An operator's button box turns on top of an upright pipe, 42 mm outside and 32 mm inside, through which its wires rise; a 55 mm collar is welded under its floor. Taking the pipe's axis and the floor's underside as datum, the front panel starts 91 mm ahead, leans back 7° and is 264 mm wide and 198 mm high, with M4 screws 123 mm to each side, 10 and 189 mm up its slope. The panel goes in with its switches fitted: blocks 38 mm high, centred 39 and 158 mm up, reach 48 mm behind it. Flat 2 mm plates close both ends, dust and hand pressure are the only loads, and 200 shells are needed a year.

Floor, back and top can be one folded strip, which leaves only the ends to weld. At 200 a year that means cut and bent 2 mm DC01, powder coated, with no dies.

The strip is 260 mm wide, so the two 2 mm end plates bring it to the panel's 264 mm. The back stands 60 mm behind the pipe's axis. That leaves room behind the switches for the wires, which enter through a 34 mm hole in the floor.

At the front, floor and top each end in an 18 mm lip that follows the panel's 7° lean. The lips carry pressed-in M4 nuts, as 2 mm sheet is too thin for a lasting thread. They stay short for a reason: the lowest switch blocks start 20 mm up, so the fitted panel passes with about 2 mm to spare. Bends have a 2 mm inside radius.

The model, in CadQuery:

```python
"""Box shell."""

import math
import cadquery as cq

SIDES = (-1, 1)
SHEET = 2
CLINCH_NUTS = {4: (5.4, 7.9, 2), 6: (8.7, 11, 4)}  # thread: shank, body, height

PIPE_D = 42
BOX_HALF = 132
BOX_FRONT = -91
BOX_BACK = 60
BOX_HIGH = 198
BOX_LEAN = 7
LEAN = math.radians(BOX_LEAN)
BOX_FACE = cq.Plane(origin=(0, BOX_FRONT, 0), xDir=(1, 0, 0), normal=(0, -math.cos(LEAN), math.sin(LEAN)))
BOX_SCREWS = [(s * 123, v) for s in SIDES for v in (10, 189)]
LIP = 18


def box_front(z, inset):
    return BOX_FRONT + z * math.tan(LEAN) + inset / math.cos(LEAN), z


def lip_end(z, inset):
    """A point on the lip's end, which is square to the leaning front."""
    return box_front(z + (SHEET / 2 - inset) * math.sin(LEAN), inset)


def prism(corners):
    """A profile in y and z, extruded over the width of the shell."""
    return cq.Workplane("YZ").polyline(corners).close().extrude(BOX_HALF - SHEET, both=True)


def block(inset):
    """The box's outline set in from its outer faces."""
    low, high, back = inset, BOX_HIGH - inset, BOX_BACK - inset
    return prism([box_front(low, inset), (back, low), (back, high), box_front(high, inset)])


# sheet bent at an inside radius of one thickness
shell = block(0).edges("|X").fillet(2 * SHEET)
shell = shell.cut(block(SHEET).edges("|X").fillet(SHEET))

# front opening between the two lips
shell = shell.cut(
    prism([
        lip_end(LIP, -SHEET),
        lip_end(LIP, 2 * SHEET),
        lip_end(BOX_HIGH - LIP, 2 * SHEET),
        lip_end(BOX_HIGH - LIP, -SHEET),
    ])
)

# pipe hole in the floor
shell = shell.cut(cq.Workplane("XY").circle((PIPE_D - 8) / 2).extrude(SHEET))

# clinch nut holes in the lips
shell = shell.cut(
    cq.Workplane(BOX_FACE).pushPoints(BOX_SCREWS).circle(CLINCH_NUTS[4][0] / 2).extrude(SHEET, both=True)
)

result = shell
```
